A radio receiver with a built-in antenna sits in a pocket in the top of a drone's left foam wing. It needs a lid that keeps the wing smooth, lets the radio through and can be prised out for repairs.

x runs out from the centre plane, y aft from the nose, z up from the chord plane. The receiver is 35 x 25 mm, centred on x 705, y 406, and its top is at z 16. The pocket round it measures 37.3 x 27.3 mm at that height and widens upwards at 1.5° a side. The wing's upper surface lies at about z 21 there and curves slightly. The foam beside the pocket can be recessed, down to z 16 if you like, on the outboard side.

It sees only air loads and weather. Quantity: 2,000 a year, one per aircraft.

Metal or carbon would screen the antenna. Foam lets the signal pass and matches the wing, so the lid is a small foam moulding, about 5 mm thick, from z 16 up to the wing's surface. Its top follows the wing's curve.

The main part is 37.1 x 27.1 mm at the bottom, 0.1 mm clear of the pocket on each side. Its edges have the same 1.5° of draft, so it drops in freely and closes the gap as it seats.

A lid resting only on the receiver would leave nothing to stick it to except the radio. So a tab, 27.1 x 14.1 mm, overlaps the main part and reaches 18 mm further outboard. It lies on a recess in the wing at z 16, where a dab of hot melt can hold it and be broken again. The tab is off centre, so the lid fits only one way round.

The model, in CadQuery:

```python
"""Receiver cover."""

import math
import cadquery as cq

DRAFT = 1.5
EDGE = 3
PANEL_ROWS = [(0, 305, 559, 30, 7.5, 0), (790, 323, 553, 27, 7, 0)]
RADIO_FLOOR = 10
RECEIVER_AT, RECEIVER_SIZE, COVER_TAB_AT, COVER_TAB = (705, 406), (36, 26), (728, 399.5), (26, 13)
RECEIVER_H = 6


def spread(s):
    """Half thickness of a NACA four-digit section of unit thickness, at the fraction s of its chord."""
    return 5 * (0.2969 * math.sqrt(s) - 0.126 * s - 0.3516 * s ** 2 + 0.2843 * s ** 3 - 0.1036 * s ** 4)


def foil_height(row, s, side):
    thick, camber, rise = row[3:]
    mean = camber * (1 - ((s - 0.4) / (0.4 if s < 0.4 else 0.6)) ** 2)
    return rise + mean + side * (thick * spread(s) + EDGE / 2 * s)


def foil(row):
    """The aerofoil of one row, with a blunt trailing edge."""
    x, lead, trail = row[:3]
    points = []
    for k in range(-8, 9):
        s = (k / 8) ** 2
        y = lead + s * (trail - lead)
        points.append(cq.Vector(x, y, foil_height(row, s, 1 if k > 0 else -1)))
    return cq.Wire.assembleEdges([
        cq.Edge.makeSpline(points, parameters=list(range(len(points)))),
        cq.Edge.makeLine(points[-1], points[0]),
    ])


def pocket(at, size, floor, mouth, radius=1):
    """A drafted pocket that has the given size on its floor, and opens up to its mouth."""
    depth = mouth - floor
    grow = depth * math.tan(math.radians(DRAFT))
    outline = (
        cq.Sketch()
        .rect(size[0] + 2 * grow, size[1] + 2 * grow)
        .vertices()
        .fillet(radius + grow)
    )
    return (
        cq.Workplane(cq.Plane(origin=(*at, mouth), xDir=(1, 0, 0), normal=(0, 0, -1)))
        .placeSketch(outline)
        .extrude(depth, taper=DRAFT)
    )


def wider(size, by):
    return tuple(v + by for v in size)


wing_panel = cq.Workplane(obj=cq.Solid.makeLoft([foil(row) for row in PANEL_ROWS]))

cover = (
    pocket(RECEIVER_AT, wider(RECEIVER_SIZE, 1.1), RADIO_FLOOR + RECEIVER_H, 25, 1.7)
    .union(pocket(COVER_TAB_AT, wider(COVER_TAB, 1.1), RADIO_FLOOR + RECEIVER_H, 25, 1.7))
    .intersect(wing_panel)
)

result = cover
```
